An upright steel plate carries a motor and the compressor it drives. It needs a foot that spreads its load onto two rubber mounts.

Use the middle of the plate's width and the mounts' centre line as datum. The plate is a channel, 212 mm wide and 29 deep, and stays on top of the foot for good. It stands from 13 mm in front of the centre line to 16 mm behind it. The mounts are 40 mm in diameter, with M8 studs pointing up at ±128 mm. A lining limits the length to 177 mm from the middle on one side.

The two mounts carry 400 N of weight together. When the motor starts, its 54 N m tries to tip the plate sideways; assume these mounts alone resist it. Oil may drip here. One for each of 1,500 machines a year.

Each mount sees 200 N of weight and up to 54 N m / 0.256 m = 211 N from starting. Its stud is 22 mm outside the channel, so the foot bends most at the channel's edge: 411 × 22 = 9,040 N mm.

A flat bar of 38 × 5 mm has a section modulus of 38 × 25 / 6 = 158 mm³ there. That gives 57 MPa, about a quarter of the yield stress of mild steel S235.

The width also leaves 3 mm of foot on one side of the channel and 6 mm on the other for fillet welds. The length is 296 mm, which covers both mounts to their outer edges and stays 29 mm off the lining.

The piece is laser cut, with 9 mm holes for the studs and 4 mm corners. It has no folds. Zinc plating follows the welding, so the seams are protected against oil and damp.

The part in CadQuery (millimetres):

```python
"""Plate foot."""

import cadquery as cq

CLEAR = {3: 3.4, 4: 4.5, 5: 5.5, 6: 6.6, 8: 9, 10: 11}
PLATE_YS = (-216, -4)
MOUNT_D = 40
FOOT_W, FOOT_T, FOOT_REACH = 38, 5, 22

span = PLATE_YS[1] - PLATE_YS[0] + 2 * FOOT_REACH

result = (
    cq.Workplane("XY")
    .box(FOOT_W, span + MOUNT_D, FOOT_T, centered=(True, True, False))
    .edges("|Z")
    .fillet(4)
    .faces(">Z")
    .workplane(origin=(0, 0, FOOT_T))
    .pushPoints([(0, -span / 2), (0, span / 2)])
    .hole(CLEAR[8])
)
```
